The crate table of a palletizer stands on two long sills. Cross members hold the sills apart, and three of them go into each machine, 75 a year.

What each must do:
- Span between the sills' inner faces, 1,680 apart. The sills are 120 high and 80 wide.
- In two of the three places, carry the table's side plates on its top face, level with the sills' tops, at ±650 from the middle: 1.5 kN each.
- Stop the sills from rolling over. Posts on them carry a gantry whose top is 1,460 above the sills, and a sideways push there can reach 0.5 kN.
- Suit a damp hall, painted together with the frame.

The table's weight hardly matters: 1.5 kN acts only 190 from each sill, which makes 0.29 kN m. A push on the gantry is worse, 0.5 x 1.46 = 0.73 kN m if one tie takes it all, and it enters through the joint with the sill.

So the tie is as high as the sill. An 80 x 120 x 4 tube in S235, standing upright, is welded to the sill over its full 120 height and lies flush on top for the side plates. The sill's corners are rounded to 8, so the sawn end touches only the middle 104 of its side. Along the tie's top and bottom walls the weld must fill a gap that opens from 1 to 8. Both loads together give about 21 MPa. A shallower tube would be strong enough in the middle, but would hold the sill over only part of its side.

It is sawn to 1,680. Because the sills close both ends, a 6 mm vent is drilled in the underside, 120 from one end, to let air escape during welding.

The model, in CadQuery:

```python
"""Sill tie. Z runs along it from one end, and Y points up."""

import cadquery as cq

SILL = {"w": 80, "h": 120, "wall": 4, "r": 8}
SILL_X = 880


def stock(section, length):
    """A length of box tube, standing on the XY plane."""
    w, h, wall, r = (section[k] for k in ("w", "h", "wall", "r"))
    bore = (
        cq.Workplane("XY")
        .rect(w - 2 * wall, h - 2 * wall)
        .extrude(length)
        .edges("|Z")
        .fillet(r - wall)
    )
    return cq.Workplane("XY").rect(w, h).extrude(length).edges("|Z").fillet(r).cut(bore)


section = SILL
length = 2 * SILL_X - SILL["w"]

part = stock(section, length)

# Drilled hole that goes right through its wall
drill = (
    cq.Workplane("XZ", origin=(0, -section["h"] / 2, 120))
    .circle(6 / 2)
    .extrude(-section["wall"])
)

result = part.cut(drill)
```
